A gait trainer's handrail plugs into an upright steel tube on each side of the machine. This part braces that tube against sideways pushes, so that the thin deck under it doesn't bend.

Datum: the tube's outer wall, at the deck's surface.
- Tube: 60 mm outside, 4 mm wall, standing on a 5 mm steel deck.
- A frame tube runs under the deck from 89 to 139 mm outward; the load should end there.
- A second frame tube runs under the deck from 56 to 106 mm inward, beneath the upright tube's far wall.
- A toothed belt crosses overhead from 64 to 94 mm outward. Its underside is 28 mm above the deck and must stay clear.
- Load: 400 N sideways at 1,113 mm above the deck, 445 N m at the foot.
- Dry room. 120 a year.

The push has to reach the frame tube, but the belt leaves only 28 mm of height on the way. So the brace is tall at the stand and low under the belt: 80 mm high at the wall, falling to 18 mm, which leaves about 10 mm under the belt. It is 100 mm long and overlaps the frame tube by 11 mm.

It is laser cut from 12 mm S235 and welded to stand and deck. The second frame tube holds the stand's far wall, 154 mm from the middle of the overlap, so the first takes 445 N m / 154 mm = 2.9 kN. Where the low arm begins, 31 mm from that force, this gives 90 N m, or 139 MPa in the 12 x 18 mm section without any help from the deck. A 15 mm radius eases the inner corner there and ends just before the belt.

The part in FreeCAD (millimetres):

```python
"""Stand gusset. x outward from the front stand's wall, y up from the deck."""

import FreeCAD as App
import Part
from FreeCAD import Vector

GUSSET_H = 80
GUSSET_TIP = 6
LINK_T = 12
STAND_GUSSET_L, STAND_GUSSET_KNEE, STAND_GUSSET_LOW, STAND_GUSSET_R = 100, 56, 18, 15  # braces the front stand from the side tube, and passes under the belt

knee = Vector(STAND_GUSSET_KNEE, STAND_GUSSET_LOW, 0)
outline = Part.makePolygon([
    Vector(0, 0, 0),
    Vector(STAND_GUSSET_L, 0, 0),
    Vector(STAND_GUSSET_L, STAND_GUSSET_LOW, 0),
    knee,
    Vector(GUSSET_TIP, GUSSET_H, 0),
    Vector(0, GUSSET_H, 0),
    Vector(0, 0, 0),
])
part = Part.Face(outline).extrude(Vector(0, 0, LINK_T))

knee_middle = knee + Vector(0, 0, LINK_T / 2)
knee_edges = [e for e in part.Edges if e.CenterOfMass.distanceToPoint(knee_middle) < 0.01]
part = part.makeFillet(STAND_GUSSET_R, knee_edges)

result = part
Part.show(result)
```
